A bracelet band needs a hidden hinge pin, 760,000 a year. It joins two side links permanently and lets a centre link turn between them.

The side links have facing blind holes, 1.05 mm in diameter, 1.9 mm deep and flat-bottomed. The pin must hold the links' inner flanks 7.0 mm apart, however hard they are pressed on. The centre link is 6.85 mm wide with a 1.2 mm bore, and is slid over the pin after one end has been seated.

The pull on the band reaches 100 N, from the centre link out to both side links. No glue, please: it is worn in sweat and sea water for years.

Pressing the pin home has to do two jobs, gripping and spacing. For spacing, the pin is as long as the gap and both holes together: 7.0 + 2 × 1.9 = 10.8 mm. It stands on both floors, so the press can't close the gap.

For grip, each end has a straight knurl 1.8 mm long and 1.15 mm over its crests, 0.1 mm larger than the hole. That still passes the centre link's 1.2 mm bore. The knurls stop just inside the side links, so the centre link turns only on the smooth 1.1 mm middle.

Both ends are pointed over 0.3 mm, down to 0.75 mm, to find the hole. The pin is headed from 316L wire and the knurls are rolled, which suits this quantity. In double shear it carries 100 N / (2 × 0.95 mm²) = 53 MPa.

CAD program (FreeCAD, mm):

```python
"""Knurled pin."""

import FreeCAD as App
import Part
from FreeCAD import Vector

WIDTH = 12
SIDE_W = 2.5
ROW_GAP = WIDTH - 2 * SIDE_W
BOTH_ENDS = [-1, 1]
PIN_D = 1.1
BLIND_D, BLIND_DEPTH = 1.05, 1.9  # flat-bottomed
PIN_L = ROW_GAP + 2 * BLIND_DEPTH  # pressed home on both floors, it keeps the side rows apart
POINT_L, POINT_DROP = 0.3, 0.15
KNURL_L, KNURL_GRIP = 1.8, 0.1  # a straight knurl, its crests so much larger than the hole


def pin_outline(d, length, hole, knurl_l, knurled, grip):
    """(r, z) round a pointed pin, whose knurled ends are larger than their hole by grip."""
    halves, z = [], length / 2
    for end in BOTH_ENDS:
        r = (hole + grip) / 2 if end in knurled else d / 2
        shoulder = [(d / 2, z - knurl_l), (r, z - knurl_l)] if end in knurled else []
        halves.append([(u, end * v) for u, v in (*shoulder, (r, z - POINT_L), (hole / 2 - POINT_DROP, z), (0, z))])
    return halves[0][::-1] + halves[1]


d = PIN_D
length = PIN_L
hole = BLIND_D
knurl_l = KNURL_L
knurled = BOTH_ENDS

outline = pin_outline(d, length, hole, knurl_l, knurled, KNURL_GRIP)  # plain at the crests
points = [Vector(r, 0, z) for r, z in outline]
profile = Part.Face(Part.makePolygon(points + points[:1]))
pin = profile.revolve(Vector(0, 0, 0), Vector(0, 0, 1), 360)

result = pin
Part.show(result)
```
